This frame carries a laser tracker's telescope and turns on a vertical shaft. Heights are from the base's underside, x along the tilt axis.

- Shaft: flange 70 at z 165, pilot 30, six M5 on 54, one 4 mm dowel. Fixed neck below: 76 across, to z 152. Base top: z 101. A seal ring, 122 across, bonds on at z 104; its pilot is 103.9 across and 2 high.
- Telescope: 78 wide, sweeps radius 98 about z 312. Its bearing housings enter from outside: spigots 76, flanges 92 on x ±52, four M4 on 84, two 3 mm dowels.
- Handle: 82 mm gap, M5 at y ±6.5, z 465.
- Each side: board at x 61 (holes 86 x 82 about z 173); cover with M3 at x 82, and one M3 from inside at its tip (x 63, y 0, z 440); its edge at x 81 low, 57 high, on a gasket squeezed to 2 mm; wire clip with M3 at z 240, y -16 on the +x side and 16 on the other.
- Front and rear panels: M3 at y ±40, z 150 and 188. Level: M3 at x ±14, y 45.

Lifting load 750 N. 500 yearly.

Both tilt bearings must stay in line, so I make one casting with no joint between them. It is A356, investment cast, because the faces between the uprights are parallel and have no draft.

Each upright is a tray that opens outward, so housings, boards and wires all go in from the side. Its web is 8 mm thick. The rims are 4.5 mm at the mouth and thicken toward the web, and 4 mm ribs tie the cover posts to rims and bearing pad.

A floor of 8 mm and a deck join the trays. The deck is 12 mm thick over a 72 mm pad for the shaft's flange, and 10.5 elsewhere. The floor has an 80 mm hole, which clears the 76 mm neck by 2 mm all round.

Machining then takes the few faces that matter: the 76 mm bores right through in line, the pads at ±52, and the shaft's pad with its 30 mm pilot bore. A 20 mm hole in each web lets the wires through.

The model, in CadQuery:

```python
"""Yoke."""

import math
import cadquery as cq

TIGHT = 0.02  # interference of a pressed pin or ring
GASKET_GAP = 2
PITCH = {2: 0.4, 2.5: 0.45, 3: 0.5, 4: 0.7, 5: 0.8, 6: 1, 8: 1.25, 12: 1.75}
CLEAR = {2: 2.2, 2.5: 2.7, 3: 3.4, 4: 4.5, 5: 5.5, 6: 6.6}
WALL = 2.5
CAST_DRAFT, CAST_FILLET = 1.5, 3
HEAD_H, TILT_Z = 477, 312
LABYRINTH_PILOT = 104
NECK_D = 76
AZ_PILOT = 30
DOWEL_D = 4
PILOT_LEAD = 0.5  # the pilot bore's chamfer, which clears the radius at the foot of the shaft's pilot
YOKE_Z, YOKE_FLOOR, DECK_Z, DECK_T, DECK_SCREW_R = 104, 8, 165, 12, 27
DECK_PAD, DECK_FILLET, DECK_END, LABYRINTH_RECESS = (72, 1.5), 2, 59, 2  # the seat for the shaft: across, high
GAP, WEB, RIM, PAD_X = 41, 49, 4.5, 52  # from the middle: an upright's inner face, its web's back and, last, its machined pad; RIM is the rim's thickness at the mouth
FACE_SLOPE = math.tan(math.radians(6))
HEAD_ROWS = [  # height, half width, half depth, seam, corner radius
    (YOKE_Z, 110.5, 64, 79, 15),
    (165, 110.5, 64, 78.5, 15),
    (225, 110, 63, 78, 15),
    (280, 107.5, 61, 76.5, 15),
    (330, 103, 56, 73.5, 14),
    (380, 94.5, 46, 69, 12),
    (430, 80.5, 32, 62, 9),
    (475, 63.5, 17, 55, 5),
]
SEAM = [(HEAD_ROWS[0][3], YOKE_Z - 25), *[(x, z) for z, _, _, x, _ in HEAD_ROWS], (HEAD_ROWS[-1][3] - 5, HEAD_H + 26)]
COVER_SCREWS = [(-38, 117), (38, 117), (-38, 232), (0, 232), (38, 232), (-24, 361), (24, 361)]
COVER_POST_X = 82
TIP_SCREW = (0, 440)
TIP_POST_X = 63
TIP_HOLE = 3.9
YOKE_RIB_T, YOKE_RIBS = 4, [  # they tie the posts to the rim and the bearing's pad; from and to: y, z, height
    ((-58, 232, 11), (58, 232, 11)),
    ((0, 356, 2), (*TIP_SCREW, 10)),
    *[((side * 38, 232, 10), (side * 19, 272, 2)) for side in (1, -1)],
    *[((side * 24, 361, 6), (side * 44, 367, 10)) for side in (1, -1)],
]
SIDE_BOARD_X = 61
SIDE_BOARD_Z = 173
SIDE_BOARD_HOLES = (86, 82)
WIRE_HOLE_Z = 192
WIRE_HOLE_D = 20
CLIP_AT = (-16, 240)
APRON_R = 64.5
SILL_R = APRON_R - WALL - GASKET_GAP
APRON_SCREWS = [(y, z) for y in (-40, 40) for z in (150, 188)]
LEVEL_Y = 45
LEVEL_HOLES = [(-14, 0), (14, 0)]
HANDLE_Z = 465
HANDLE_SCREW_Y = 6.5
HANDLE_SEAT_D = 10
BOARD_POSTS = [(y * SIDE_BOARD_HOLES[0] / 2, SIDE_BOARD_Z + z * SIDE_BOARD_HOLES[1] / 2) for y in (-1, 1) for z in (-1, 1)]
HOUSING_D = 76
HOUSING_FLANGE_D = 92
HOUSING_SCREW_R = 42
SMALL_DOWEL, HOUSING_DOWEL_TURN = (3, 10), 22


def circle_of(r, count, start=0):
    turns = [math.radians(start + 360 * k / count) for k in range(count)]
    return [(r * math.cos(a), r * math.sin(a)) for a in turns]


def at_z(z, way=1):
    """A level face that looks up or down; its x is the piece's."""
    return cq.Plane((0, 0, z), (1, 0, 0), (0, 0, way))


def at_x(x, way=1):
    """A face that looks along x; its y is the piece's z."""
    return cq.Plane((x, 0, 0), (0, way, 0), (way, 0, 0))


def outline(points, plane):
    """A closed wire through (u, v) or (u, v, corner radius)."""
    face = cq.Face.makeFromWires(cq.Wire.makePolygon([cq.Vector(p[0], p[1], 0) for p in points], close=True))
    for u, v, radius in (p for p in points if len(p) == 3):
        corner = min(face.Vertices(), key=lambda vertex: math.dist(vertex.toTuple(), (u, v, 0)))
        face = face.fillet2D(radius, [corner])
    return face.outerWire().moved(cq.Location(plane))


def mirrored(half):
    """The points of a whole outline from those of its right half."""
    return half + [(-p[0], *p[1:]) for p in half[::-1]]


def turned(points):
    """A profile of (radius, z) turned about z."""
    return cq.Workplane("XZ").add(outline(points, cq.Plane.named("XZ"))).toPending().revolve(360, (0, 0, 0), (0, 1, 0))


def drill(body, face, points, d, depth):
    return body.cut(cq.Workplane(face).pushPoints(points).circle(d / 2).extrude(-depth))


def tap(body, face, points, d, depth):
    """Blind threads, with the core hole three pitches deeper."""
    body = drill(body, face, points, d, depth)
    return drill(body, face, points, d - PITCH[d], depth + 3 * PITCH[d])


def dowel_holes(body, face, points, d, depth):
    """Blind and reamed, with the drilled hole 1 deeper."""
    body = drill(body, face, points, d, depth)
    return drill(body, face, points, round(d - 0.2, 1), depth + 1)


def lean(height, angle=CAST_DRAFT):
    return height * math.tan(math.radians(angle))


def face_y(depth, x):
    """Half depth of the head at x: front and back lean in toward the covers."""
    return depth - (x - GAP) * FACE_SLOPE


def beyond_seam():
    """All that lies outside the curved seam between an upright and its cover."""
    return (
        cq.Workplane("XZ")
        .spline(SEAM)
        .lineTo(SEAM[-1][0], HEAD_H + 50)
        .lineTo(150, HEAD_H + 50)
        .lineTo(150, YOKE_Z - 50)
        .lineTo(SEAM[0][0], YOKE_Z - 50)
        .close()
        .extrude(100, both=True)
    )


def cast_posts(body, x, points, d, angle):
    """Bosses on an upright's web, filleted at the root."""
    foot = d / 2 + lean(x - WEB, angle)
    post = turned([(0, x - WEB), (d / 2, x - WEB), (foot, 0, 1.5), (foot + 2, 0), (foot + 2, -1), (0, -1)]).val()
    for y, z in points:
        body = body.union(cq.Workplane(obj=post.moved(cq.Location(at_x(WEB)) * cq.Location(cq.Vector(y, z, 0)))))
    return body


def cast_rib(start, end):
    """On an upright's web: drafted, rounded on top and filleted at the root."""
    along, sections = cq.Vector(0, end[0] - start[0], end[1] - start[1]), []
    for y, z, height in (start, end):
        half = [(YOKE_RIB_T / 2 - lean(height), height, 0.8), (YOKE_RIB_T / 2, 0, 1), (YOKE_RIB_T / 2 + 1.5, 0), (YOKE_RIB_T / 2 + 1.5, -2)]
        sections.append(outline(mirrored(half), cq.Plane((WEB, y, z), cq.Vector(1, 0, 0).cross(along), along)))
    return cq.Workplane(obj=cq.Solid.makeLoft(sections, True))


def upright():
    """One side of the yoke as it is cast: a tray that opens outward."""
    skins, trays, floor, floor_end = [], [], YOKE_Z + YOKE_FLOOR, HEAD_ROWS[1][3]
    for k, (z, _, depth, seam, _) in enumerate(HEAD_ROWS):
        half = [(GAP, depth - 4), (GAP + 4, face_y(depth, GAP + 4)), (90, face_y(depth, 90))]
        skins.append(outline([(x, -y) for x, y in half] + half[::-1], at_z(z)))
        mouth = face_y(depth, seam) - RIM
        half = [(x, mouth + lean(x - seam, 2)) for x in (WEB, 95)]
        trays.append(outline([(x, -y) for x, y in half] + half[::-1], at_z(z + YOKE_FLOOR * (k == 0) - RIM * (k == len(HEAD_ROWS) - 1))))
    tray = cq.Workplane(obj=cq.Solid.makeLoft(trays)).edges("not >X").fillet(CAST_FILLET)
    side = cq.Workplane(obj=cq.Solid.makeLoft(skins)).cut(beyond_seam()).cut(tray)
    side = cast_posts(side, PAD_X, [(0, TILT_Z)], HOUSING_FLANGE_D + 1, 5)
    side = cast_posts(side, COVER_POST_X, COVER_SCREWS, 9, 2)
    side = cast_posts(side, TIP_POST_X, [TIP_SCREW], 9, 2)
    for rib in YOKE_RIBS:
        side = side.union(cast_rib(*rib))
    side = cast_posts(side, SIDE_BOARD_X, BOARD_POSTS, 7.5, 3)
    for y, z in COVER_SCREWS[:2]:  # these two are blended into the floor
        sections = [
            outline(
                mirrored([(half + 2, floor - 1), (half + 2, floor), (half, floor, 1.5), (half, z)]),
                cq.Plane((x, y, 0), (0, 1, 0), (1, 0, 0)),
            )
            for x, half in ((floor_end, 4.3), (WEB - 1, 5.4))
        ]
        side = side.union(cq.Workplane(obj=cq.Solid.makeLoft(sections, True)))
    return drill(side, at_x(WEB), [(0, WIRE_HOLE_Z)], WIRE_HOLE_D, WEB - GAP)


def yoke_form():
    pad, under_deck, top = DECK_PAD[0] / 2, DECK_Z + DECK_PAD[1], DECK_Z + DECK_T
    height = top + 5 - YOKE_Z
    yoke = (
        cq.Workplane(at_z(YOKE_Z))
        .circle(APRON_R - WALL - 0.5)
        .extrude(height)
        .intersect(cq.Workplane(at_z(YOKE_Z)).rect(2 * GAP + 2, 2 * APRON_R).extrude(height))
    )
    for low, high in ((YOKE_Z + YOKE_FLOOR, under_deck), (top, top + 20)):
        yoke = yoke.cut(
            cq.Workplane(at_z((low + high) / 2)).box(2 * GAP, 2 * APRON_R, high - low).edges("|Y").fillet(DECK_FILLET)
        )
    yoke = yoke.union(
        turned([(0, DECK_Z), (pad, DECK_Z), (pad + 0.8, under_deck, 1.5), (pad + 2, under_deck), (pad + 2, under_deck + 1), (0, under_deck + 1)])
    )
    yoke = yoke.cut(cq.Workplane(at_z(YOKE_Z)).circle(APRON_R).circle(SILL_R).extrude(YOKE_FLOOR + DECK_FILLET))
    yoke = yoke.cut(
        cq.Workplane("XY", origin=(-GAP, DECK_END, DECK_Z)).box(2 * GAP, APRON_R - DECK_END, DECK_T, centered=False)
    )  # flat for the gate
    side = upright()
    yoke = yoke.union(side).union(side.rotate((0, 0, 0), (0, 0, 1), 180))
    return drill(yoke, at_z(YOKE_Z, -1), [(0, 0)], NECK_D + 4, YOKE_FLOOR + DECK_FILLET)


HOUSING_DOWELS = circle_of(HOUSING_SCREW_R, 2, HOUSING_DOWEL_TURN)

deck, handle_screws = at_z(DECK_Z + DECK_T), [(-HANDLE_SCREW_Y, HANDLE_Z), (HANDLE_SCREW_Y, HANDLE_Z)]
yoke = drill(yoke_form(), at_x(PAD_X), [(0, TILT_Z)], HOUSING_D, 2 * PAD_X)
for side in (1, -1):
    web = at_x(side * WEB, side)
    yoke = tap(yoke, at_x(side * PAD_X, side), [(y, TILT_Z + z) for y, z in circle_of(HOUSING_SCREW_R, 4, 45)], 4, 7)
    yoke = dowel_holes(yoke, at_x(side * PAD_X, side), [(y, TILT_Z - z) for z, y in HOUSING_DOWELS], SMALL_DOWEL[0] - TIGHT, SMALL_DOWEL[1] / 2)
    yoke = tap(yoke, at_x(side * COVER_POST_X, side), COVER_SCREWS, 3, 9)
    yoke = tap(yoke, at_x(side * SIDE_BOARD_X, side), BOARD_POSTS, 3, 8)
    yoke = tap(yoke, web, [CLIP_AT], 3, 4.5)
    yoke = drill(yoke, web, APRON_SCREWS, CLEAR[3], WEB - GAP)
    yoke = drill(yoke, at_x(side * TIP_POST_X, side), [TIP_SCREW], TIP_HOLE, TIP_POST_X - GAP)
    yoke = drill(yoke, web, handle_screws, CLEAR[5], WEB - GAP)
    yoke = drill(yoke, at_x(side * (WEB + CAST_FILLET), side), handle_screws, HANDLE_SEAT_D, CAST_FILLET)
yoke = drill(yoke, at_z(YOKE_Z, -1), [(0, 0)], LABYRINTH_PILOT, LABYRINTH_RECESS)
yoke = drill(yoke, deck, [(0, 0)], AZ_PILOT, DECK_T)
lead_in = cq.Solid.makeCone(AZ_PILOT / 2 + PILOT_LEAD, AZ_PILOT / 2 - PILOT_LEAD, 2 * PILOT_LEAD, cq.Vector(0, 0, DECK_Z), cq.Vector(0, 0, 1))
yoke = yoke.cut(cq.Workplane(obj=lead_in))
yoke = drill(yoke, deck, [(DECK_SCREW_R, 0)], DOWEL_D + TIGHT, DECK_T)
yoke = drill(yoke, deck, circle_of(DECK_SCREW_R, 6, 30), CLEAR[5], DECK_T)
yoke = drill(yoke, deck, [(x, LEVEL_Y) for x, _ in LEVEL_HOLES], 3, DECK_T)

result = yoke
```
